During weak radio-frequency treatment of the face, the client holds this electrode in the fist, and the current returns through it. The generator limits that current to 0.15 A, and the skin should see less than 8 mA/cm². Between uses it hangs upright by a collar in a 26 mm thick holder with a 14.6 mm hole. Its lead is 6 mm thick and leaves at the lower end. It ends in a crimped terminal with an M4 stud 6 mm long and a barrel 6.8 mm in diameter and 9 mm long. A rubber bend relief, 7.3 mm in diameter, is bonded 10 mm deep into the same end. Sweat, oil and disinfectant are daily fare; 200 a year.

Skin contact and disinfectant point to 316 stainless, turned from bar and passivated, with no coating that could wear and concentrate the current.

The current sets the grip. The holder's hole allows a 14 mm shank, and 44 mm of it offer π × 1.4 × 4.4 = 19.4 cm², so 150 mA gives 7.7 mA/cm². The tapered end below adds another 22 mm to hold, so the figure has some margin. An 18 mm collar hangs the probe in its holder, and above it a slim taper of 38 mm gives the fingers something to lift.

The lower end has a 7.4 mm bore, 20 mm deep. It takes the terminal's barrel and then the bend relief, with 1 mm to spare. At its floor an M4 thread 7.5 mm deep receives the stud, so the contact is screwed tight.

CAD program (build123d, mm):

```python
"""Probe. The hand return for weak treatment of face and neck; the generator limits its input to 0.15 A, under 8 mA/cm2 in a fist."""

import math
from collections import namedtuple
from build123d import *

RELIEF_D = 7.4
TERMINAL_STUD = (4, 6)
PITCH = {2.5: 0.45, 3: 0.5, 4: 0.7, 5: 0.8, 6: 1, 8: 1.25, 12: 1.75}
TAP_DRILL = {2.5: 2.05, 3: 2.5, 4: 3.3, 5: 4.2, 6: 5, 8: 6.8, 12: 10.2}
UP = (0, 0, 1)
Bore = namedtuple("Bore", "at along d depth through tap thread sink counter ream", defaults=(True, 0, 0, 0, None, False))


def tapped(at, along, size, depth, through=False):
    """A blind thread is drilled three pitches deeper."""
    return Bore(at, along, TAP_DRILL[size], depth if through else round(depth + 3 * PITCH[size], 1), through, size, depth)


def mouth(hole, lift=0):
    """The place of a screw whose head lies on the hole's mouth."""
    return Plane(Vector(hole.at) - Vector(hole.along) * lift, z_dir=-Vector(hole.along)).location


def hole_solid(h):
    r, end = (h.tap or h.d) / 2, -h.depth
    if h.sink:
        wall = [(h.sink / 2, 0.5), (h.sink / 2, 0), (r, r - h.sink / 2)]
    elif h.counter:
        wall = [(h.counter[0] / 2, 0.5), (h.counter[0] / 2, -h.counter[1]), (r, -h.counter[1])]
    else:
        wall = [(r, 0.5)]
    if h.through:
        wall += [(r, end - 0.5), (0, end - 0.5)]
    else:
        wall += [(r, -h.thread), (h.d / 2, -h.thread)] if h.tap else []
        wall += [(h.d / 2, end), (0, end - h.d / 2 / math.tan(math.radians(70)))]
    face = Face(Wire.make_polygon([(x, 0, z) for x, z in [(0, 0.5), *wall]]))
    return Solid.revolve(face, 360, Axis.Z).moved(mouth(h))


def drill(holes):
    add([hole_solid(h) for h in holes], mode=Mode.SUBTRACT)


def chamfered(corners):
    """A closed outline; a corner with a third number is broken by that much."""
    points = []
    for before, corner, after in zip(corners[-1:] + corners[:-1], corners, corners[1:] + corners[:1]):
        here = Vector(corner[:2])
        points += [here + (Vector(other[:2]) - here).normalized() * corner[2] for other in (before, after)] if len(corner) > 2 else [here]
    return [(p.X, p.Y) for p in points]


def outline(corners, plane=Plane.XY):
    """A sketch through corners; a corner with a third number is rounded with that radius."""
    with BuildSketch(plane) as sketch:
        with BuildLine():
            Polyline(*[c[:2] for c in corners], close=True)
        make_face()
        for c in (c for c in corners if len(c) > 2):
            fillet(sketch.vertices().sort_by_distance((c[0], c[1], 0))[0], c[2])
    return sketch.sketch


def section(corners):
    """The half section (radius, z) of a round piece."""
    return outline(chamfered(corners), Plane.XZ)


PROBE_D = 14
PROBE_END, PROBE_FLOOR = -66, -46


def terminal_thread(z):
    return [tapped((0, 0, z), UP, TERMINAL_STUD[0], TERMINAL_STUD[1] + 1.5)]


def probe_profile():
    r = PROBE_D / 2
    return [(RELIEF_D / 2, PROBE_END), (r - 1.5, PROBE_END, 0.5), (r, -44), (r, 0), (r + 2, 0, 0.3), (r + 2, 6), (r - 1, 14), (r - 2.5, 44, 2), (0, 44), (0, PROBE_FLOOR), (RELIEF_D / 2, PROBE_FLOOR)]


with BuildPart() as part:
    revolve(section(probe_profile()), Axis.Z)
    drill(terminal_thread(PROBE_FLOOR))

result = part.part
```
